This housing links a 7 kg robot's lower arm to its forearm. Datum: elbow axis; x forward, y left, z up; mm.

- It swings between fork cheeks 113 apart.
- Left: reducer, body 70, output face y 35.5, pilot 54, eight M5 on 40.
- Right: bearing 50 × 65 × 7 and seal 55 × 68 × 4 on a hollow pin.
- Front, centred at z 45: hollow reducer, flange 90 seated at x 50, pilot 58, eight M3 on 82. Seal 80 × 95 × 5 at x 80.
- Its 40 square motor, axis z −15.6, enters from behind. Plate screws M3 at x 27; y, z: (−30, −7.6), (−30, −23.6), (8, −39.6).
- M8 stop bolts at (70, ±52, 26), together taking 1.7 kN.
- Gauge pins, 4 mm: left face, x 56, z 20; front, y 53, z 45.
- Wires pass from pin to front reducer, tied between.
- Peak torque: 127 N m at the elbow, 49 N m at the forearm.
- IP67. 1,500 a year.

Two crossing drives, a motor and a harness have to share one closed box, so I make it a hollow A356 casting. A steel die suits 1,500 a year, and one sand core forms the inside.

The body runs from x −50 to 80 and is 102 to 106 mm wide, with hubs out to 108. That leaves 2.5 mm to each cheek for casting scatter and paint. General walls are 4 mm. The rear is fully open, so the motor and its belt go in there and the core has a wide support; a cover with four M4 screws closes it.

The left hub is a cup that the reducer reaches into, with 6 mm of metal under the output screws. The right hub holds the seal outside the bearing. The stop bolts screw into the wall round the front reducer's well, where they find about 10 mm of thread. Their holes run through into the well, behind its seal, so the bolts go in with thread locker, which keeps the water out. A cast bridge with a window takes the cable tie, so the tie can't wander. Seats have 2 mm of stock, but only 1 mm under the stop bolts and under the output screws' heads, and are milled from four sides.

The model, in build123d:

```python
"""Elbow housing."""

import math
from collections import namedtuple
from functools import cache
from build123d import *

SHOULDER_OUT, SHOULDER_UP = 50, 345
ARM_LENGTH, ELBOW_OFFSET, FOREARM_LENGTH, FLANGE_OUT = 330, 45, 340, 73
LEFT, RIGHT = 1, -1
SIDES = (LEFT, RIGHT)
WALL = 5
THIN_WALL = 4
STOCK = 2  # on cast faces that are machined
DRAFT = math.tan(math.radians(2))
PRESS = 0.02
LEAD_IN = 0.5
PITCH = {3: 0.5, 4: 0.7, 5: 0.8, 6: 1, 8: 1.25, 10: 1.5}
CLEARANCE = {3: 3.4, 4: 4.5, 5: 5.5, 6: 6.6, 10: 11}
CAP_HEAD = {3: 5.5, 4: 7, 5: 8.5, 6: 10, 10: 16}
Motor = namedtuple("Motor", "watts torque square pilot pcd screw screws shaft shaft_out stator brake encoder plate grams")
MOTOR_750 = Motor(750, 2.39, 80, 70, 90, 5, 4, 19, 40, 72, 0, 20, 5, 2200)
MOTOR_600 = Motor(600, 1.91, 60, 50, 70, 5, 4, 14, 30, 88, 30, 22, 5, 2000)
MOTOR_400 = Motor(400, 1.27, 60, 50, 70, 5, 4, 14, 30, 66, 30, 22, 5, 1600)
MOTOR_150 = Motor(150, 0.48, 40, 30, 46, 4, 2, 8, 21, 58, 26, 20, 4, 650)
Reducer = namedtuple("Reducer", "size ratio out_d out_pcd out_screw out_screws ring body_d body flange_d flange pcd screw screws boss_d boss shaft_d shaft bore grams")
REDUCER = {
    "J1": Reducer(32, 50, 90, 60, 6, 12, 10, 116, 27, 142, 39, 132, 5, 12, 90, 52, 45, 67, 36, 3700),
    "J2": Reducer(32, 80, 70, 39, 6, 10, 14, 92, 45, 110, 56, 101, 4, 12, 88, 61, 14, 76, 0, 2500),
    "J3": Reducer(25, 50, 54, 40, 5, 8, 11, 70, 32, 88, 44, 79, 4, 12, 68, 51, 14, 66, 0, 1250),
    "J4": Reducer(20, 50, 54, 38, 4, 8, 12, 68, 21, 90, 33, 82, 3, 8, 58, 41, 26, 51, 21, 1000),
    "J5": Reducer(17, 50, 38, 28, 4, 8, 9, 52, 28, 66, 34, 59, 3, 8, 48, 37, 8, 45, 0, 510),
    "J6": Reducer(17, 30, 58, 50, 3, 6, 7, 66, 10, 82, 15, 74, 3, 8, 56, 30, 24, 45, 19, 600),
}
DOWEL_PCD = {"J2": 58}
DOWEL_D = 6
DOWEL_OUT = 4.5
Profile = namedtuple("Profile", "pitch width line back groove depth rim length")
BELT_5M, BELT_3M = Profile(5, 12, 0.57, 1.7, 3.2, 2.2, 1.5, 15), Profile(3, 6, 0.38, 1.2, 2, 1.3, 1, 8)
Pulley = namedtuple("Pulley", "profile teeth bore")
Stage = namedtuple("Stage", "motor driver driven belt")
STAGE = {
    "J1": Stage(MOTOR_750, Pulley(BELT_5M, 30, 19), Pulley(BELT_5M, 48, 45), 340),
    "J2": Stage(MOTOR_600, Pulley(BELT_5M, 24, 14), Pulley(BELT_5M, 27, 14), 385),
    "J3": Stage(MOTOR_400, Pulley(BELT_5M, 24, 14), Pulley(BELT_5M, 32, 14), 500),
    "J4": Stage(MOTOR_150, Pulley(BELT_3M, 30, 8), Pulley(BELT_3M, 39, 26), 225),
    "J5": Stage(MOTOR_150, Pulley(BELT_3M, 30, 8), Pulley(BELT_3M, 39, 8), 324),
    "J6": Stage(MOTOR_150, Pulley(BELT_3M, 30, 8), Pulley(BELT_3M, 30, 8), 426),
}
Ring = namedtuple("Ring", "bore od width")
BEARING_6810 = Ring(50, 65, 7)
J4_SEAL = Ring(80, 95, 5)
TRUNNION_SEAL = Ring(55, 68, 4)
ZERO_PIN, ZERO = 4, {"J1": (-95.5, 0), "J2": (-12, 70), "J3": (56, 20), "J4": (53, 0), "J5": (41.5, -24), "J6": (34.5, 14)}
HUB_HALF = 54
TURRET_FLOOR = 201
ELBOW_BACK, ELBOW_FRONT = -50, 80
ELBOW_ROWS = [(-52, 51, 92, -50, 34), (-20, 53, 97, -54, 38), (12, 53, 98, -55, 40), (42, 53, 98, -57, 43), (64, 53, 98, -57, 46), (82, 53, 98, -52, 48)]
ELBOW_SCREWS = [(-32, 73), (32, 73), (-39, -34), (39, -34)]
J1_FACE, J2_FACE, J3_FACE, J4_FACE, J5_FACE, J6_FACE = 189, 25.5, 35.5, 83, 24, 63


def seat(origin, normal, x_dir=None):
    """A place on a face, z pointing out of the material."""
    return Plane(origin, x_dir or ((0, 0, 1) if abs(normal[0]) == 1 else (1, 0, 0)), normal).location


def side(s, y, x=0, z=0):
    """A place on the left or right side of a link, y out from its middle."""
    return seat((x, s * y, z), (0, s, 0))


def up(z):
    return Pos(0, 0, z)


FLIP = Rot(180, 0, 0)


def ring(at, pcd, count, start=None):
    """Places on a bolt circle; without a start angle they straddle the x axis."""
    start = 180 / count if start is None else start
    return [at * Rot(0, 0, start + 360 * k / count) * Pos(pcd / 2, 0, 0) for k in range(count)]


def spots(at, points):
    return [at * Pos(u, v, 0) for u, v in points]


def corners(u, v):
    return [(-u, -v), (u, -v), (u, v), (-u, v)]


def oblong(u, v, wide, high, r):
    """The circles of a rectangle with round corners."""
    return [(u + a, v + b, r) for a, b in corners(wide / 2 - r, high / 2 - r)]


def arcs(circles, inset=0):
    """Start, middle and end of the outline's arc on each circle."""
    normals = [math.atan2(b[1] - a[1], b[0] - a[0]) - math.acos((a[2] - b[2]) / math.dist(a[:2], b[:2])) for a, b in zip(circles, [*circles[1:], circles[0]])]
    found = []
    for k, (u, v, r) in enumerate(circles):
        sweep = (normals[k] - normals[k - 1]) % math.copysign(math.tau, r)
        turns = [normals[k - 1] + sweep * part for part in (0, 0.5, 1)]
        found.append([(u + (r - inset) * math.cos(t), v + (r - inset) * math.sin(t)) for t in turns])
    return found


def outline(circles, inset=0):
    bows, edges = arcs(circles, inset), []
    for bow, following in zip(bows, [*bows[1:], bows[0]]):
        edges += [Edge.make_three_point_arc(*bow), Edge.make_line(bow[2], following[0])]
    return Wire(edges)


def prism(at, circles, start, end, inset=0):
    return Solid.extrude(Face(outline(circles, inset)), (0, 0, end - start)).moved(at * up(start))


def rod(at, d, start, end):
    return Solid.make_cylinder(d / 2, abs(end - start)).moved(at * up(min(start, end)))


def block(x0, x1, y0, y1, z0, z1):
    return Solid.make_box(x1 - x0, abs(y1 - y0), z1 - z0, Plane((x0, min(y0, y1), z0)))


def turned(at, points):
    """A body of revolution through (radius, z); four numbers are an arc's middle and its end."""
    edges, last = [], points[0]
    for p in [*points[1:], points[0]]:
        through = [(r, 0, z) for r, z in (last, *zip(p[::2], p[1::2]))]
        edges.append(Edge.make_line(*through) if len(p) == 2 else Edge.make_three_point_arc(*through))
        last = p[-2:]
    return Solid.revolve(Face(Wire(edges)), 360, Axis.Z).moved(at)


def lofted(at, levels, ruled=False):
    """A body through levels (height, circles, inset)."""
    return Solid.make_loft([outline(circles, inset).moved(at * up(h)) for h, circles, inset in levels], ruled)


MIDDLE = side(RIGHT, 0)  # a link's middle plane, on which outlines are (x, z)


def belt_span(stage):
    """The centre distance at which a stock belt is tight."""
    pitch = stage.driver.profile.pitch
    free = stage.belt - pitch * (stage.driver.teeth + stage.driven.teeth) / 2
    step = pitch * (stage.driven.teeth - stage.driver.teeth) / math.pi
    return round((free + math.sqrt(free ** 2 - 2 * step ** 2)) / 4, 1)


def toward(centre, distance, degrees):
    return (centre[0] + distance * math.cos(math.radians(degrees)), centre[1] + distance * math.sin(math.radians(degrees)))


Cut = namedtuple("Cut", "name kind places d depth cored", defaults=[0])


def tap_drill_depth(cut):
    return cut.depth + 2 * PITCH[cut.d]


def machine(cuts):
    """Takes the machined features off the part that is being built."""
    for cut in cuts:
        r, low = cut.d / 2, -cut.depth
        shape = [(r, 0), (r, low), (0, low)]
        if cut.kind == "tap":
            core, deep = r - PITCH[cut.d] / 2, -tap_drill_depth(cut)
            shape = [(r, 0), (r, low), (core, low), (core, deep), (0, deep - core * math.tan(math.radians(20)))]
        if cut.kind == "bore":
            shape = [(r + LEAD_IN, 0), (r, -LEAD_IN), (r, low), (0, low)]
        add([turned(at, [(0, 0), *shape]) for at in cut.places], mode=Mode.SUBTRACT)


J2_AXIS, J3_AXIS, J5_AXIS = (SHOULDER_OUT, SHOULDER_UP), (0, ARM_LENGTH), (FOREARM_LENGTH, 0)
REDUCER_AT = {
    "J1": seat((0, 0, J1_FACE), (0, 0, -1)),
    "J2": side(LEFT, J2_FACE, *J2_AXIS),
    "J3": side(LEFT, J3_FACE, *J3_AXIS),
    "J4": seat((J4_FACE, 0, ELBOW_OFFSET), (-1, 0, 0)),
    "J5": side(LEFT, J5_FACE, *J5_AXIS) * Rot(0, 0, 22.5),  # the belt passes between its screws
    "J6": seat((J6_FACE, 0, 0), (-1, 0, 0)),
}
OUTPUT_AT = {  # the same faces, in the link that is driven
    "J1": REDUCER_AT["J1"], "J2": side(LEFT, J2_FACE), "J3": side(LEFT, J3_FACE),
    "J4": seat((J4_FACE, 0, 0), (-1, 0, 0)), "J5": side(LEFT, J5_FACE), "J6": up(FLANGE_OUT - J6_FACE),
}
MAIN_PLATE_SEAT, WRIST_PLATE_SEAT, J1_MOTOR_FACE, J4_MOTOR_FACE = 70, 47, 97.5, 23
J2_BELT_ANGLE, J3_BELT_ANGLE = 56, 85
MOTOR_AT = {  # the motor's face, z along its shaft
    "J1": seat((-belt_span(STAGE["J1"]), 0, J1_MOTOR_FACE), (0, 0, 1)),
    "J2": side(LEFT, MAIN_PLATE_SEAT, *toward(J2_AXIS, -belt_span(STAGE["J2"]), J2_BELT_ANGLE)),
    "J3": side(LEFT, MAIN_PLATE_SEAT, *toward(J3_AXIS, -belt_span(STAGE["J3"]), J3_BELT_ANGLE)),
    "J4": seat((J4_MOTOR_FACE, 0, ELBOW_OFFSET - belt_span(STAGE["J4"])), (1, 0, 0)),
    "J5": side(LEFT, WRIST_PLATE_SEAT, FOREARM_LENGTH - belt_span(STAGE["J5"])),
    "J6": side(RIGHT, WRIST_PLATE_SEAT, FOREARM_LENGTH - belt_span(STAGE["J6"])),
}
Plate = namedtuple("Plate", "rim slots way screw")
WRIST_EARS = [(16, 16, 5), (9, 30, 6), (-9, 30, 6), (-16, 16, 5), (-16, -16, 5), (-9, -30, 6), (9, -30, 6), (16, -16, 5)]
PLATE = {
    "J1": Plate(oblong(0, 0, 88, 116, 8), corners(20, 50), 0, 5),
    "J2": Plate([(-9, -45, 8), (45, -43, 8), (47, 26, 8), (-25, 25, 6), (-25, -25, 6)], [(-9, -45), (45, -43), (47, 26)], -J2_BELT_ANGLE, 4),
    "J3": Plate([(-38, -23, 8), (38, -23, 8), (54, 0, -16), (38, 23, 8), (-38, 23, 8)], corners(38, 23), -J3_BELT_ANGLE, 4),
    "J4": Plate([*WRIST_EARS[:4], (-24, -8, 6), WRIST_EARS[4], WRIST_EARS[7]], [(8, 30), (-8, 30), (-24, -8)], 0, 3),
    "J5": Plate(WRIST_EARS, corners(8, 30), 0, 3),
    "J6": Plate(WRIST_EARS, corners(8, 30), 0, 3),
}
Bridge = namedtuple("Bridge", "at reach bundle")
BRIDGE = {
    "base": Bridge(seat((6, 0, 32), (-1, 0, 0), (0, 0, 1)), 89, 6),
    "arm": Bridge(seat((11, -17, 103), (-0.8, -0.6, 0), (0.6, -0.8, 0)), 50, 7.5),
    "cheek": Bridge(seat((3, -74.5, 212), (0, -1, 0), (0, 0, 1)), 18, 5.5),
    "elbow": Bridge(seat((-18, -35, 52), (0, 1, 0), (-0.6, 0, 0.8)), 19, 5.5),
    "forearm": Bridge(seat((146, 0, 27), (0.34, 0, -0.94), (0.94, 0, 0.34)), 27, 5),
}
FROM_FRONT = ("J1", "J4", "J6")  # these reducers go in from the output side, the others through a cheek
HUNG = ("J1", "J4")  # these motor plates bear on the link with their far face


def plate_seats(joint):
    face = up(STAGE[joint].motor.plate) * FLIP if joint in HUNG else Pos()
    return [at * face for at in spots(MOTOR_AT[joint], PLATE[joint].slots)]


def flange_seat(joint):
    g = REDUCER[joint]
    return REDUCER_AT[joint] * (up(g.flange) * FLIP if joint in FROM_FRONT else up(g.body))


def flange_taps(joint, depth):
    g = REDUCER[joint]
    return Cut(f"{joint} reducer screws", "tap", ring(flange_seat(joint), g.pcd, g.screws, 0), g.screw, depth)


def plate_cuts(joint, depth):
    seats, screw = plate_seats(joint), PLATE[joint].screw
    kind, d = ("spot", 2 * screw + 4) if joint in HUNG else ("mill", 16)
    return [Cut(f"{joint} motor plate pads", kind, [at * up(STOCK) for at in seats], d, STOCK), Cut(f"{joint} motor plate screws", "tap", seats, screw, depth)]


def tie_bridge(name):
    """The tie goes through the window, so it can't walk off; the bundle is wrapped in sponge rubber under it."""
    at, reach, _ = BRIDGE[name]
    return prism(at * MIDDLE, oblong(0, -reach / 2, 22, reach, 4), -WALL / 2, WALL / 2) - prism(at * MIDDLE, oblong(0, -7.5, 10, 6, 2), -WALL, WALL)


def zero_cut(joint, kind, face, depth):
    """The gauge pin's hole or notch, from a place on the joint's axis."""
    u, v = ZERO[joint]
    return Cut(f"{joint} zero pin", kind, [Pos(*{"J1": (u, v, 0), "J4": (0, u, v)}.get(joint, (u, 0, v))) * face], ZERO_PIN, depth)


HUB_WALL = {"J1": TURRET_FLOOR - 1 - J1_FACE, "J2": 7, "J3": 6, "J4": 8, "J5": 5, "J6": 3.5}  # under the output screws


def output_ring(joint, face):
    """The output screws; J5, in the wrist, leaves out two of its circle."""
    g = REDUCER[joint]
    return ring(face, g.out_pcd, g.out_screws)[slice(1, -1) if joint == "J5" else slice(None)]


def output_cuts(joint):
    """Pilot and screw holes for a reducer's output, which is bedded in liquid flange sealant."""
    g, face = REDUCER[joint], OUTPUT_AT[joint]
    dowels = [Cut(f"{joint} output dowels", "ream", ring(face, DOWEL_PCD[joint], 4, 0), DOWEL_D, DOWEL_OUT + 0.5)] if joint in DOWEL_PCD else []
    return [Cut(f"{joint} output pilot", "bore", [face * up(2)], g.out_d, 2),
            Cut(f"{joint} output screws", "drill", output_ring(joint, face), CLEARANCE[g.out_screw], HUB_WALL[joint] + (joint == "J1")), *dowels]


def hub_recess(joint, half):
    """The cup in a link's left side that the reducer reaches into, as cast."""
    r, floor = REDUCER[joint].body_d / 2, OUTPUT_AT[joint].position.Y + 2 + STOCK
    return turned(side(LEFT, 0), [(0, floor), (r - 3, floor), (r - 1.5, floor + 2), (r, half + 1), (0, half + 1)])


J3_CUP = hub_recess("J3", HUB_HALF)


def bearing_cuts(half, seal, bearing, shoulder):
    """Seal and bearing seats in the right side of a link that turns in a fork. The reducer locates the link; this bearing slides on its shaft, 0.5 off the shoulder."""
    mouth, opening = side(RIGHT, half), bearing.od - 4
    return [Cut("opening", "mill", [mouth], opening, seal.width + bearing.width + shoulder, opening - 2 * STOCK),
            Cut("seal seat", "bore", [mouth], seal.od, seal.width + 1, opening),
            Cut("bearing seat", "bore", [mouth * up(-seal.width - 1)], bearing.od - PRESS, bearing.width, opening)]


def hub_facing(joint):
    """The inside of a hub, faced through the bearing seat opposite."""
    g = REDUCER[joint]
    return Cut("output screw seat", "mill", [OUTPUT_AT[joint] * FLIP * up(HUB_WALL[joint] + 1)], g.out_pcd + CAP_HEAD[g.out_screw] + 2, 1)


ALONG_X = seat((0, 0, 0), (1, 0, 0), (0, 1, 0))  # outlines across a link are (y, z)
ELBOW_REAR = seat((ELBOW_BACK, 0, 0), (-1, 0, 0), (0, -1, 0))
ELBOW_MOUTH = seat((ELBOW_FRONT, 0, ELBOW_OFFSET), (1, 0, 0))
J3_BUFFERS = [side(s, 52, 70, 26) for s in (RIGHT, LEFT)]  # one meets each cheek
J3_BOLT, J3_BUSH = (8, 12), (16, 14)  # thread and sleeved head: diameter, length
ELBOW_CUTS = [
    Cut("reducer relief", "mill", [side(LEFT, HUB_HALF)], REDUCER["J3"].body_d + 3, HUB_HALF - J3_FACE - 2),
    *output_cuts("J3"),
    *bearing_cuts(HUB_HALF, TRUNNION_SEAL, BEARING_6810, 4),
    hub_facing("J3"),
    *[Cut("buffer seat", "mill", [at * up(STOCK)], J3_BUSH[0], STOCK) for at in J3_BUFFERS],
    *[Cut("buffer thread", "tap", [at], J3_BOLT[0], 16) for at in J3_BUFFERS],
    zero_cut("J3", "ream", side(LEFT, HUB_HALF), 5), zero_cut("J4", "mill", ELBOW_MOUTH, 8),
    Cut("reducer well", "mill", [ELBOW_MOUTH], REDUCER["J4"].flange_d + 1, ELBOW_FRONT - flange_seat("J4").position.X, REDUCER["J4"].boss_d - 2 * STOCK),
    Cut("seal seat", "bore", [ELBOW_MOUTH], J4_SEAL.od, J4_SEAL.width, REDUCER["J4"].flange_d + 1),
    Cut("reducer pilot", "bore", [flange_seat("J4")], REDUCER["J4"].boss_d, 8, REDUCER["J4"].boss_d - 2 * STOCK),
    flange_taps("J4", 9),
    *plate_cuts("J4", 7),
    Cut("cover screws", "tap", spots(ELBOW_REAR, ELBOW_SCREWS), 4, 8.5),
]


def elbow_section(half, top, bottom, r):
    rise = 2 * DRAFT * (half - r)
    return [(r - half, bottom + r + rise, r), (0, bottom + r, r), (half - r, bottom + r + rise, r), (0, top - half, half)]


def elbow_body(inset=0):
    return lofted(ALONG_X, [(x, elbow_section(*row), inset) for x, *row in ELBOW_ROWS])


@cache
def elbow_skin():
    with BuildPart() as skin:
        add(elbow_body())
        add([turned(side(s, 0), [(0, 10), (47, 10), (45, HUB_HALF - 0.5), (43, HUB_HALF), (0, HUB_HALF)]) for s in SIDES])
        fillet(skin.edges(Select.NEW), 3)
    return skin.part


@cache
def elbow_room():
    g = REDUCER["J4"]
    with BuildPart() as room:
        add(elbow_body(THIN_WALL) & block(-60, flange_seat("J4").position.X - 8, -60, 60, -70, 110))
        add(elbow_body(THIN_WALL + 0.5) & (block(30, ELBOW_FRONT - THIN_WALL, -60, 60, -70, 10) - rod(ELBOW_MOUTH, g.flange_d + 12, -60, 0)))
        add([rod(side(LEFT, 0), REDUCER["J3"].body_d + 15, J3_FACE - HUB_WALL["J3"] - 1, 60), tie_bridge("elbow")], mode=Mode.SUBTRACT)
        add(rod(side(RIGHT, HUB_HALF), TRUNNION_SEAL.od + 9, -15, 0), mode=Mode.SUBTRACT)
        add([rod(at, 10, -14, 10) for at in spots(ELBOW_REAR, ELBOW_SCREWS)], mode=Mode.SUBTRACT)
        add([rod(at, 8, -56, STOCK) for at in plate_seats("J4")], mode=Mode.SUBTRACT)
        add([rod(flange_seat("J4"), g.boss_d - 2 * STOCK, -10, 5), rod(flange_seat("J4"), g.flange_d - 2, STOCK, 33)])
        add(rod(side(RIGHT, HUB_HALF), BEARING_6810.od - 4 - 2 * STOCK, -20, 1))
    return room.part


with BuildPart() as elbow:
    add(elbow_skin())
    add(J3_CUP, mode=Mode.SUBTRACT)
    add(elbow_room(), mode=Mode.SUBTRACT)
    add(block(ELBOW_BACK, ELBOW_FRONT, -70, 70, -70, 110), mode=Mode.INTERSECT)
    machine(ELBOW_CUTS)

result = elbow.part
```
